This blade clips soft seedling leaves and must also lift them and blow them into a bag behind the deck. It turns at 2,800 rpm, anticlockwise seen from above, under a hub with a 56 mm flange, a 22 mm pilot 3 mm long and two M6 threads 42 mm apart; a washer below the pilot must press on the pilot and not on the blade. The deck's skirt has an inside radius of 181 mm at the blade's height, one pass must clear at least 300 mm, and the blade lives in sap and water. 200 a year go into new machines.

A clean cut in soft leaf needs a fast, keen edge that doesn't rust. I take 420 stainless, hardened to 45 HRC, and grind two 80 mm edges at 30°.

The blade is 344 × 50 mm. Its corners sweep a radius of 174 mm, about 7 mm inside the skirt. The 2.66 mm sheet is thinner than the 3 mm pilot, so the washer stays off it.

Behind each edge a wing 60 mm long and 20 mm wide bends up at 35°, with a 5 mm inside radius. It makes the lift and the blast. The wings are bent before hardening.

At full speed each half pulls about 1,610 N. Beside the 22.3 mm hole, 27.7 × 2.66 mm of steel is left, which gives 22 MPa. The blank is symmetrical about the axis, which helps the balance.

The model, in CadQuery:

```python
"""Blade. It turns anticlockwise from above; the wing behind each edge blows the clippings into the bag."""

from math import cos, radians, sin, tan
import cadquery as cq

GAUGE_12 = 2.66
CLEARANCE = {3: 3.4, 4: 4.5, 5: 5.5, 6: 6.6, 8: 9}  # ISO 273, medium
HUB_PILOT_D = 22
BLADE_BOLTS = 42
BLADE_L, BLADE_W, EDGE_L, EDGE_ANGLE = 344, 50, 80, 30
WING_X, WING_L, WING_ROOT, WING_W, WING_ANGLE, WING_R = 134, 60, 30, 20, 35, 5

sin_wing, cos_wing = sin(radians(WING_ANGLE)), cos(radians(WING_ANGLE))
wing_tip = (-WING_ROOT - WING_W * cos_wing, WING_W * sin_wing)
bevel = [(BLADE_W / 2, 0), (BLADE_W / 2, GAUGE_12), (BLADE_W / 2 - GAUGE_12 / tan(radians(EDGE_ANGLE)), GAUGE_12)]

# The bend of the wing: WING_R inside, one thickness more outside
outer_r = WING_R + GAUGE_12
bend_y = -WING_ROOT + outer_r * tan(radians(WING_ANGLE / 2))

wing = (
    cq.Workplane("YZ", origin=(WING_X, 0, 0))
    .moveTo(0, 0)
    .lineTo(bend_y, 0)
    .tangentArcPoint((bend_y - outer_r * sin_wing, outer_r - outer_r * cos_wing), relative=False)
    .lineTo(*wing_tip)
    .line(GAUGE_12 * sin_wing, GAUGE_12 * cos_wing)
    .lineTo(bend_y - WING_R * sin_wing, outer_r - WING_R * cos_wing)
    .tangentArcPoint((bend_y, GAUGE_12), relative=False)
    .lineTo(0, GAUGE_12)
    .close()
    .extrude(WING_L / 2, both=True)
)
edge = cq.Workplane("YZ", origin=(BLADE_L / 2, 0, 0)).polyline(bevel).close().extrude(-EDGE_L)

blade = (
    cq.Workplane("XY")
    .rect(BLADE_L, BLADE_W)
    .circle((HUB_PILOT_D + 0.3) / 2)
    .rarray(BLADE_BOLTS, 1, 2, 1)
    .circle(CLEARANCE[6] / 2)
    .extrude(GAUGE_12)
)
for angle in (0, 180):
    blade = blade.union(wing.rotate((0, 0, 0), (0, 0, 1), angle))
    blade = blade.cut(edge.rotate((0, 0, 0), (0, 0, 1), angle))

result = blade
```
